A small gear in a toy needs a fixed axle that stands in one housing half only and also keeps the gear from sliding off. Yearly need: 200,000.

Take z along the gear's axis from the housing's seam. A turning 2 mm shaft lies in the seam, z = 0, and crosses the gear's axis squarely, so your end must pass it. The gear's hub runs from z = 2.2 to 9.15 with a 2.15 mm bore; the hub is 4.2 mm across. The housing boss begins at z = 9.35, with a 1.97 mm bore, 5.5 mm deep.

At worst the gear loads you sideways with 3.3 N at z = 7 and 1 N at z = 2.7. It turns at 193 rpm, greased.

With support at one end only, the pin is a cantilever from the boss at z = 9.35. The two loads give at most 3.3 × 2.35 + 1 × 6.65 = 14.4 N mm. On a 2 mm pin that is about 18 MPa, little for steel, so the diameter can follow the gear's bore.

A head keeps the gear on without a clip. It is 3.4 mm across and 0.7 mm thick, and lies from z = 1.35 to 2.05. That leaves 0.35 mm to the crossing shaft and 0.15 mm to the hub.

The pin is 13.5 mm long and fills the boss's bore to its floor, with 0.03 mm of squeeze. The floor sets the depth as it is pressed in.

Cold heading from wire makes pin and head in one stroke with hardly any waste, which suits 200,000 a year. The plain end is chamfered 0.3 mm and leads into the bore.

CAD program (build123d, mm):

```python
"""Crown pin. Stands in one housing half alone, so that the crossing shaft passes its head.
Drawn from the head's outer face: z = 0 here lies 1.35 mm from the seam, and z points into the boss."""

import math
from build123d import *

DRAFT = 1
LEAD_IN = 0.3
MODULE = 0.5
SHIFT = 0.25
PINION = 10
SHAFT_D = 2
STOP_D, STOP_T = 3.4, 0.7  # the head that keeps the gear on: across, and thick
BOX_FLOOR = 32.5
BOX_TOP = 71.5
BOX_W = 12.5
BOX_WALL = 1.5
LINK_Z = 15.4
TYRE_D = 22
TYRE_W = 4.5
TRACK = 7.5
AXLE_H = TYRE_D / 2
UPRIGHT_FROM, UPRIGHT_STOP, IDLER_FROM, IDLER_STOP = AXLE_H + 1.6, BOX_FLOOR + BOX_WALL + 0.1, BOX_FLOOR - 0.5, BOX_FLOOR + BOX_WALL + 0.3
SPRING_SEAT = 2.5
CRANK_FACE = LINK_Z - 0.2
CRANK_SHAFT_FROM = 0.3 - BOX_W
IDLER_L, UPRIGHT_L, AXLE_L, CRANK_SHAFT_L, CROWN_PIN_L = 12.5, BOX_TOP + 0.6 - UPRIGHT_FROM, 2 * (TRACK + TYRE_W), CRANK_FACE - CRANK_SHAFT_FROM, 13.5


def cone(d, z0, z1, draft=DRAFT):
    """A pin or hole along z, d across at z0, that widens by its draft toward z1."""
    grown = d + 2 * abs(z1 - z0) * math.tan(math.radians(draft))
    base = Plane((0, 0, z0), z_dir=(0, 0, z1 - z0))
    return Solid.make_cone(d / 2, grown / 2, abs(z1 - z0), base) if draft else Solid.make_cylinder(d / 2, abs(z1 - z0), base)


def boss(d, z0, z1, draft=DRAFT):
    add(cone(d, z0, z1, draft))


def crown_root(pinion):
    return MODULE * (pinion / 2 + SHIFT + 1.25)


AXLE_STOP = crown_root(PINION) - 0.1  # for another shaft in the table below


def shaft(length, stop=None):
    """stop: where its collar begins."""
    with BuildPart() as rod:
        boss(SHAFT_D, 0, length, 0)
        chamfer(rod.edges().filter_by(GeomType.CIRCLE), LEAD_IN)
        if stop is not None:
            boss(STOP_D, stop, stop + STOP_T, 0)
    return rod.part


SHAFTS = {  # length, and the place of the collar
    "idler": (IDLER_L, IDLER_STOP - IDLER_FROM),
    "upright": (UPRIGHT_L, UPRIGHT_STOP - UPRIGHT_FROM),
    "axle": (AXLE_L, AXLE_L / 2 + AXLE_STOP),
    "crank": (CRANK_SHAFT_L, -SPRING_SEAT - CRANK_SHAFT_FROM),
    "crown": (CROWN_PIN_L, 0),
}

result = shaft(*SHAFTS["crown"])
```
